Background: a robot's cage has two welded aluminium sides, and one of these members joins them at the rear, top and bottom. The front must stay open for a tree trunk.

What it has to do:
- Fit between the sides' long rails, whose inner faces are 699.2 mm apart and 25.4 mm high. It is welded to both.
- Offer a flat rear face, flush with the rails' ends, for two upright bars 26 mm wide, welded on 200 mm either side of the middle.
- Carry the control box and tether that hang on those bars, 150 N in all. Assume that one member takes everything.
- Live outdoors in rain.
- Quantity: four a year.

The side rails are 25.4 mm high, so a 25.4 mm square box section meets them edge to edge and gives the upright bars a flat seat. The wall is 1.6 mm and the alloy 6063-T6, which welds to the aluminium sides.

Each bar brings 75 N, 150 mm from the end: 75 × 150 = 11 N m. Over 1,137 mm³ that is 10 MPa, so strength doesn't decide the size; the joints do.

It is sawn square to 699.2 mm, and this length sets the distance between the cage's sides. Both ends are closed by the rails and their welds. A 4 mm vent in the middle of the lower wall lets the air escape during welding and any water drain afterwards.

The part in FreeCAD (millimetres):

```python
"""Cross rail."""

import FreeCAD as App
import Part
from FreeCAD import Vector

VENT = 4
SIDE_X = 375
RAIL_W = 50.8
RAIL_H = 25.4
RAIL_WALL = 1.6
CROSS_RAIL_L = 2 * SIDE_X - RAIL_W


def drilled(shape, d, depth, points, out):
    """Holes into the face that looks along out."""
    for p in points:
        shape = shape.cut(Part.makeCylinder(d / 2, depth, Vector(*p), -Vector(*out)))
    return shape


def bar(w, h, x0, x1, wall=0):
    """A flat bar or box section along x."""
    shape = Part.makeBox(x1 - x0, w, h, Vector(x0, -w / 2, -h / 2))
    if wall:
        shape = shape.cut(
            Part.makeBox(x1 - x0, w - 2 * wall, h - 2 * wall,
                         Vector(x0, -w / 2 + wall, -h / 2 + wall))
        )
    return shape


rail = bar(RAIL_H, RAIL_H, -CROSS_RAIL_L / 2, CROSS_RAIL_L / 2, RAIL_WALL)
rail = drilled(rail, VENT, RAIL_H / 2, [(0, 0, -RAIL_H / 2)], (0, 0, -1))

result = rail
Part.show(result)
```
